Users of a 445 nm engraving laser look at the spot from the front, through this panel, which must stop most of the stray blue light and still show the mark. Heights are from its lower edge, and the work lies 2 mm below that. The laser's heat sink has a flat front, 40 mm wide, from 26 mm upward, with an M4 thread on the middle line at 62 mm. Two side panels, 2.5 mm thick, stand behind at ±17.5 mm. Each has two tabs, 6 mm high and 2.5 mm long, centred 6 and 19 mm up, which this panel must hold in place. Two like tabs at the back of each side panel stand in slots of the plate that carries the heat sink. It has to come off easily for cleaning, as soot settles on it. The volume is 20,000 a year.

Red acrylic absorbs blue light and passes the colours by which the eye sees the mark, so it does both jobs. The panel is flat, and a laser cuts it complete from 2.5 mm sheet. The side panels' tabs then end flush with its front.

Four slots, 2.9 x 6.8 mm, take the tabs with 0.4 mm of play all told across their thickness and 0.8 mm along their height. Once the panel is on, the side panels can't fall out. So a single M4 screw through a 4.5 mm hole at 62 mm holds the whole screen, and one key takes it off.

At 44 mm wide, the panel keeps 3 mm of material outside the slots. Above the sink's lower edge it only has to reach the screw, so it narrows to a rounded top about 68 mm up, which leaves 4 mm over the hole.

The part in build123d (millimetres):

```python
"""Shield front."""

from build123d import *

M4_HOLE = 4.5
SINK_UP = 26
SHIELD_SCREW_Z = 36
PANEL_T, SHIELD_W, SHIELD_X = 2.5, 44, 17.5
SHIELD_OUTLINE = [(-SHIELD_W / 2, 0, 1), (SHIELD_W / 2, 0, 1), (SHIELD_W / 2, 56, 4), (0, 71, 12), (-SHIELD_W / 2, 56, 4)]
TAB_L = 6
TAB_ZS = (6, 19)
TAB_PLAY = 0.4
CUT = Mode.SUBTRACT


def rounded(corners):
    """A polygon of corners (x, y, radius)."""
    with BuildSketch() as sketch:
        with BuildLine():
            Polyline([corner[:2] for corner in corners], close=True)
        make_face()
        for x, y, radius in corners:
            if radius:
                fillet(sketch.vertices().sort_by_distance((x, y, 0))[0], radius)
    face = sketch.sketch.face()
    return face if face.normal_at().Z > 0 else -face


def tab_slots(heights=TAB_ZS):
    """For the tabs of the shield's sides."""
    with BuildSketch() as sketch:
        with Locations([(side * SHIELD_X, z) for side in (-1, 1) for z in heights]):
            RectangleRounded(PANEL_T + TAB_PLAY, TAB_L + 2 * TAB_PLAY, 0.3)
    return sketch.sketch


with BuildPart() as part:
    extrude(rounded(SHIELD_OUTLINE), PANEL_T)
    extrude(tab_slots(), PANEL_T, mode=CUT)
    with Locations((0, SINK_UP + SHIELD_SCREW_Z)):
        Hole(M4_HOLE / 2)

result = part.part
```
